Each end of a submarine's pressure hull is shut by a domed closure that comes off for service. This ring carries the dome and makes the joint. Heights z count from the joint face, positive toward the dome.

- Mating hull ring: socket of 930 mm bore; two face O-rings between radii 469 and 493 mm; a 6 mm dowel at radius 498.5 mm that stands 10 mm proud.
- Clamp: V-band with 20° flanks, inner radius 505 mm, reaching z = 17; it grips an 8 mm lip of 513 mm radius.
- Dome: 6061 skirt, radii 438 to 463 mm, welded on.
- End frame: eight M10 × 30 screws at radius 486 mm, through 12.7 mm of plate.
- Hull wall behind the joint: mean radius 510 mm.
- Pressure: 2.01 MPa, sea water.
- Two a year.

Sea pressure drives the closure onto the hull with about 2.01 × π × 483² = 1.5 MN. The dome delivers it at a mean radius of 451 mm and the hull wall takes it at 510 mm, so the ring is twisted. I answer with a deep section: 840 mm bore, 38.1 mm behind the joint face, and a spigot reaching 35 mm into the socket.

The spigot is 929.7 mm across, which leaves 0.15 mm of play all round. The seal face stays plain, since the O-ring grooves are in the mating ring.

It is milled from 6061-T6 to weld to the dome. Lip, face and spigot are finished after that weld, because its heat would distort them. The M10 threads are 22 mm deep from the back. Their drillings stop about 12 mm short of the joint face, so they open no leak path.

The model, in CadQuery:

```python
"""Closure ring."""

from math import radians, tan
import cadquery as cq

T19 = 19.05
WELD_GAP = 0.1
HULL_R = 520
SHELL_T = T19
BAND_ROOM = 19
RING_L = 38.1
NECK_R = 504
SHELL_SEAT_R = HULL_R - SHELL_T - WELD_GAP
LIP_R, LIP_T, LIP_FLANK, FLANK_FOOT_R = 513, 8, 20, 508.5
SOCKET_R = 465
SPIGOT_PLAY = 0.15
CLOSURE_BORE_R, CLOSURE_SPIGOT_L = 420, 35  # a deep section, which the step from dome to shell hardly twists
RING_DOWEL_R = 498.5
RING_DOWEL_D, RING_DOWEL_DEPTH = 6.2, 11
RIB_BOLT_R = 486
RIB_BOLTS = 8
RIB_BOLT_D, RIB_BOLT_PITCH, RIB_BOLT_DEPTH = 10, 1.5, 22

LIP_ROOT = LIP_T + (LIP_R - FLANK_FOOT_R) * tan(radians(LIP_FLANK))
RING_LIP = [(LIP_R, 0), (LIP_R, LIP_T), (FLANK_FOOT_R, LIP_ROOT), (NECK_R, LIP_ROOT), (NECK_R, BAND_ROOM)]  # lip, seal face and spigot are cut after welding


def spigot_side(length, bore_r, reach):
    r = SOCKET_R - SPIGOT_PLAY
    return [(bore_r, length), (bore_r, -reach), (r - 1, -reach), (r, 1 - reach), (r, 0)]


def make_closure_ring():
    outline = [
        *RING_LIP,
        (SHELL_SEAT_R, BAND_ROOM),
        (SHELL_SEAT_R, RING_L),
        *spigot_side(RING_L, CLOSURE_BORE_R, CLOSURE_SPIGOT_L),
    ]
    ring = cq.Workplane("XZ").polyline(outline).close().revolve(360, (0, 0), (0, 1))

    dowel_hole = (
        cq.Workplane("XY")
        .center(0, RING_DOWEL_R)
        .circle(RING_DOWEL_D / 2)
        .extrude(RING_DOWEL_DEPTH)
    )
    ring = ring.cut(dowel_hole)

    # tapping drill, then the thread
    for d, depth in [
        (RIB_BOLT_D - RIB_BOLT_PITCH, RIB_BOLT_DEPTH + 3 * RIB_BOLT_PITCH),
        (RIB_BOLT_D, RIB_BOLT_DEPTH),
    ]:
        ring = (
            ring.faces(">Z")
            .workplane(origin=(0, 0, RING_L))
            .polarArray(RIB_BOLT_R, 22.5, 360, RIB_BOLTS)
            .hole(d, depth)
        )
    return ring


result = make_closure_ring()
```
